This gear takes power from the input pinion of a reducer and passes it to the middle shaft: 157 N m at 553 rpm, both directions. Tooth forces are 2.3 kN tangential, 0.86 kN radial and 0.55 kN axial, moderately uneven.

Datum is the 42 mm shaft shoulder that backs the gear.
- Pinion: 24 teeth, normal module 1.75, left-hand helix 13.54°, 20° pressure angle, teeth from -2 to 24 mm, centre distance 90 mm. The ratio is 3.17.
- Shaft: ground seat of 30.05 mm up to 17.5 mm, then 29.97 mm from 19.5 to 28 mm.
- Key: 8 mm wide, from 1.5 to 26.5 mm, round ends, top 18 mm from the axis.
- A spacer ring clamps the gear at 29 mm.

Another gear turns 4 mm before the datum, and its hub limits our radius to 73 mm. From 26 mm on, only a 62 mm bore is free. The gear is pressed on inside the housing and runs in splashed oil. Yearly need: 1,000.

The pinion and the ratio give 76 right-hand teeth, 140.3 mm over the tips, inside the 73 mm radius. A 22 mm face stays within the pinion's 26 mm, so small axial errors cost no contact.

The key needs more length than the teeth, so the hub runs on to 29 mm. It is 50 mm in diameter, which enters the 62 mm bore and keeps 6.3 mm over the keyway's corners. The 30 mm bore is 0.05 mm tight on the seat and slides on the 29.97 mm part, so the gear can be turned to find its key.

I forge the blank at this volume, with a 6 mm deep dish in each face. That leaves a 10 mm web and at least 4.8 mm of rim under the teeth. The dish sides slope at 45°, so the forging leaves its die easily.

31CrMoV9 is tempered, turned, broached and hobbed, then nitrided. With no quench after hobbing, the flanks stay true. The bore is ground last.

CAD program (build123d, mm):

```python
"""First gear, its axis along z. The shaft shoulder that the brief measures from is at z = 10."""

import math
from collections import namedtuple
from build123d import *

FAST_CENTRES = 90
FACE_Y = 61
Gear = namedtuple("Gear", "module teeth helix start end")
FAST_MODULE = 1.75
FAST_TEETH = (24, 76)
FAST_HELIX = math.degrees(math.acos(FAST_MODULE * sum(FAST_TEETH) / 2 / FAST_CENTRES))
FAST_GEAR = Gear(FAST_MODULE, FAST_TEETH[1], FAST_HELIX, 10, 32)
PRESSURE_ANGLE, BACKLASH = 20, 0.1  # taken off each gear's teeth


def pitch_d(gear):
    return gear.module * gear.teeth / math.cos(math.radians(gear.helix))


def tip_d(gear):
    return pitch_d(gear) + 2 * gear.module


def lead(gear):
    return math.pi * pitch_d(gear) / math.tan(math.radians(gear.helix))


Key = namedtuple("Key", "width height length floor y round")
FAST_KEY = Key(8, 7, 25, 11, 24, True)  # DIN 6885 A
Hub = namedtuple("Hub", "bore d end recess key")
FAST_HUB = Hub(30, 50, 39, 6, FAST_KEY)
KEYWAY_DEPTH, HUB_LAND, WEB_R = 3.3, 6, 6
GEAR_RIM = 5  # in modules, from the tips
BORE_CHAMFER = 1
CHAMFER = 0.5
SHOULDER_R = 0.8


def tooth_gap(gear):
    """One involute gap along the helix; at mid-face it points to +y."""
    pitch = pitch_d(gear) / 2
    pressure = math.atan(math.tan(math.radians(PRESSURE_ANGLE)) / math.cos(math.radians(gear.helix)))
    base, root, top = pitch * math.cos(pressure), pitch - 1.25 * gear.module, pitch + 1.2 * gear.module

    def flank(r, side):
        roll = math.acos(min(base / r, 1))
        half = math.pi / 2 / gear.teeth + BACKLASH / 2 / pitch - math.tan(pressure) + pressure + math.tan(roll) - roll
        return Vector(0, r).rotate(Axis.Z, side * math.degrees(half))

    foot = max(base, root + 0.5 * gear.module)
    floor = [Vector(flank(root, side).X, root) for side in (-1, 1)]
    length = gear.end - gear.start + 2
    twist = 360 * length / lead(gear)
    with BuildSketch(Plane.XY.offset(gear.start - 1).rotated((0, 0, -twist / 2))) as section:
        with BuildLine():
            for side in (-1, 1):
                Spline([flank(foot + (top - foot) * (k / 5) ** 1.5, side) for k in range(6)])
            Polyline(flank(foot, -1), *floor, flank(foot, 1))
            Line(flank(top, -1), flank(top, 1))
        make_face()
        fillet(corners(section, *floor), 0.8 * floor[0].X)
    return Solid.extrude_linear_with_rotation(section.sketch.face(), (0, 0, gear.start - 1), (0, 0, length), twist)


def corners(sketch, *points):
    return [sketch.vertices().sort_by_distance(point)[0] for point in points]


def web(gear, hub, out=0):
    """Corners of the forged recess in a gear's front and rear face, run on past the faces by out."""
    land, rim, deep = hub.d / 2 + HUB_LAND, tip_d(gear) / 2 - GEAR_RIM * gear.module, hub.recess
    dish = [(land - out, -out), (land + deep, deep), (rim - deep, deep), (rim + out, -out)]
    return [(r, gear.start + z) for r, z in dish], [(r, gear.end - z) for r, z in dish[::-1]]


def gear_section(gear, hub):
    """Half of a gear blank's section as (radius, place)."""
    bore, boss, tip = hub.bore / 2, hub.d / 2, tip_d(gear) / 2
    front, rear = web(gear, hub)
    with BuildSketch() as section:
        Polygon((bore, gear.start), *front, (tip, gear.start), (tip, gear.end), *rear, (boss, gear.end), (boss, hub.end), (bore, hub.end), align=None)
        fillet(corners(section, *front[1:3], *rear[1:3]), WEB_R)
        fillet(corners(section, (boss, gear.end)), SHOULDER_R)
        chamfer(corners(section, (bore, gear.start), (bore, hub.end)), BORE_CHAMFER)
        chamfer(corners(section, (tip, gear.start), (tip, gear.end), (boss, hub.end)), CHAMFER)
    return section.sketch


gear = FAST_GEAR
hub = FAST_HUB

with BuildPart() as wheel:
    revolve(Plane.XZ * gear_section(gear, hub), Axis.Z)
    gap = tooth_gap(gear)
    with PolarLocations(0, gear.teeth):
        add(gap, mode=Mode.SUBTRACT)
    Box(hub.bore / 2 + KEYWAY_DEPTH, hub.key.width, 2 * FACE_Y, align=(Align.MIN, Align.CENTER, Align.CENTER), mode=Mode.SUBTRACT)

result = wheel.part
```
